- Use: ties the foot of a thin formed ABS cover to a robot's frame. Four per robot, 200 a year.
- Datum: the axis of an upright M4 × 30 screw, and the frame's pad under the cover's foot. The pad and the cover's lower edge lie level.
- Cover: its inner wall is upright and flat here, 12.7 mm from the screw axis. The cover may not be drilled at this place.
- Frame: the pad is 14 mm thick, over a deck with 6 mm of M4 thread. The screw goes down through both, driven from above with a long key.
- A trolley may knock the cover with 100 N.
- Indoors, 5 to 35 °C.

With no hole allowed in the cover, the piece has to be glued to its inside and screwed down separately. I print it in PA12, since a shape this small needs no tool and several fit in one build.

The screw settles the height: 30 mm less 14 mm of pad and 6 mm of thread leaves 10 mm. The block runs 12.7 mm from the screw to the wall and as far on the other side, so it is 25.4 mm long, and 24 mm wide. Its flat end gives a bond of 24 × 10 = 240 mm². If one block took the whole 100 N, the glue would see 0.4 MPa.

The screw's clamping force goes straight through the block into the pad, and doesn't load the bond. The hole is a plain 4.5 mm. The two corners away from the wall are rounded to 8 mm.

The part in OpenSCAD (millimetres):

```openscad
// Shell block.

$fn = 96;

CLEAR_M4 = 4.5;  // ISO 273 clearance hole
WALL = 3;
NECK = 140;
NECK_DRAFT = 1.2;  // degrees that the cover's upright side walls draw in toward front and back, seen from above
SHELL_SCREW = [123, 62];
SHELL_BLOCK = [24, 10];
CORNER = 8;
eps = 0.01;

function neck_half_width(y) = NECK - abs(y) * tan(NECK_DRAFT);

reach = (neck_half_width(SHELL_SCREW[1]) - WALL - SHELL_SCREW[0]) * cos(NECK_DRAFT);

module outline() {
    hull() {
        for (side = [-1, 1])
            translate([-reach + CORNER, side * (SHELL_BLOCK[0] / 2 - CORNER)])
                circle(r = CORNER);
        translate([0, -SHELL_BLOCK[0] / 2])
            square([reach, SHELL_BLOCK[0]]);
    }
}

module block() {
    difference() {
        linear_extrude(height = SHELL_BLOCK[1])
            outline();
        translate([0, 0, -eps])
            cylinder(d = CLEAR_M4, h = SHELL_BLOCK[1] + 2 * eps);
    }
}

block();
```
